The two handles of a pair of hedge shears each take 250 N sideways from a gloved hand, 164 mm behind the end of the steel shank, which is the datum. From there a forged tang runs back along the handle's axis, 14.1 mm across as far as 45 mm, 11.1 mm from 53 to 85 mm, and to a point at 94 mm, with its diameters true to 0.5 mm either way; round the handle's front goes a steel cup, 26.4 mm inside at its mouth 20 mm back, narrowing 3.5° per side to a floor at 0.8 mm with a 4.2 mm corner radius. A 3 × 24 mm pin crosses the tang at 28 mm and may show on one side only, the tool is used in the rain, and 40,000 handles are needed a year.

Beech, turned with the grain along the axis and varnished, is warm to hold and needs no mould. Where the tang ends, the hand's moment is 250 N × 70 mm; on 33 mm of wood with an 11.5 mm bore that is only about 5 MPa.

The bores are stock drill sizes, 14.5 mm to 56 mm and 11.5 mm to 96 mm. Both are 0.4 mm over the tang, for a bed of epoxy: a lean tang still sits without play, and the fullest is only 0.1 mm tight.

The spigot is 0.1 mm larger than the cup, for a press fit. It starts at 1.5 mm, so the cup's mouth reaches the shoulder before its floor touches the wood.

The pin's hole is blind and leaves about 5 mm of wood on the far side. The grip narrows to 31 mm at the waist and widens to 35 mm at the butt, which keeps the hand from sliding off.

CAD program (FreeCAD, mm):

```python
"""Handle."""

import FreeCAD as App
import Part
from FreeCAD import Vector
from math import atan2, radians, tan

HANDLE_L = 214
FERRULE_D, FERRULE_L, FERRULE_TAPER, FERRULE_R = 28, 20, 3.5, 5
FERRULE_T = 0.8
SPIGOT_START = 1.5
DRIVE_FIT = 0.1  # on the diameter, of the spigot in the ferrule
GRIP = [(FERRULE_L, 29.5), (45, 33), (108, 32), (184, 34), (198, 35)]  # (place, diameter) at the ends of its arcs
GRIP_RISE = 7  # slope behind the ferrule
BUTT_D, CENTRE_D = 16, 2.5
TANG_STEPS = [(14.5, 45), (11.5, 85)]  # (bore, end of the tang's step in it)
TANG_TAPER = 8  # length of the taper after each step
PIN_D = 3
PIN_L = 24
PIN_AT, PIN_START, PIN_SPARE = 28, 14.5, 1  # along the handle, from its axis, and the blind hole's room under the pin
BORE_SPARE, DRILL_POINT = 3, 118
BORES = [(bore, end + TANG_TAPER + BORE_SPARE) for bore, end in TANG_STEPS]  # (diameter, depth)


def cup(inside, start, end=FERRULE_L):
    """A cone with a round nose, that far inside the ferrule's skin."""
    nose, mouth = (FERRULE_D / 2 - inside - (FERRULE_L - z) * tan(radians(FERRULE_TAPER)) for z in (start, end))
    cone = Part.makeCone(nose, mouth, end - start, Vector(0, 0, start))
    nose_edge = min(cone.Edges, key=lambda edge: edge.CenterOfMass.z)
    return cone.makeFillet(FERRULE_R - inside, [nose_edge])


def spigot():
    return cup(FERRULE_T - DRIVE_FIT / 2, SPIGOT_START)  # the ferrule is pressed on up to the shoulder


def grip_line():
    """Tangent arcs from the ferrule over belly and waist to the butt; x is the radius, z the axis."""
    points = [(d / 2, z) for z, d in GRIP] + [(BUTT_D / 2, HANDLE_L)]
    heading = radians(GRIP_RISE)  # from the axis, outwards
    line = []
    for (x0, z0), (x1, z1) in zip(points, points[1:]):
        dx, dz = x1 - x0, z1 - z0
        chord = atan2(dx, dz)
        bulge = tan((heading - chord) / 2) / 2
        middle = Vector((x0 + x1) / 2 + dz * bulge, 0, (z0 + z1) / 2 - dx * bulge)
        line.append(Part.Arc(Vector(x0, 0, z0), middle, Vector(x1, 0, z1)).toShape())
        heading = 2 * chord - heading
    return line


ends = Part.makePolygon([
    Vector(BUTT_D / 2, 0, HANDLE_L),
    Vector(CENTRE_D / 2, 0, HANDLE_L),
    Vector(0, 0, HANDLE_L - CENTRE_D / 2),
    Vector(0, 0, FERRULE_L),
    Vector(GRIP[0][1] / 2, 0, FERRULE_L),
])
profile = Part.Face(Part.Wire(grip_line() + ends.Edges))
handle = profile.revolve(Vector(0, 0, 0), Vector(0, 0, 1), 360).fuse(spigot())

for d, depth in BORES:  # blind, with the drill's point
    point = Part.makeCone(d / 2, 0, d / 2 / tan(radians(DRILL_POINT / 2)), Vector(0, 0, depth))
    bore = Part.makeCylinder(d / 2, depth).fuse(point)
    handle = handle.cut(bore)

pin_hole = Part.makeCylinder(
    PIN_D / 2,
    2 * (PIN_L + PIN_SPARE),  # out through the grip
    Vector(PIN_START - (PIN_L + PIN_SPARE), 0, PIN_AT),
    Vector(1, 0, 0),
)
handle = handle.cut(pin_hole)

result = handle.removeSplitter()
Part.show(result)
```
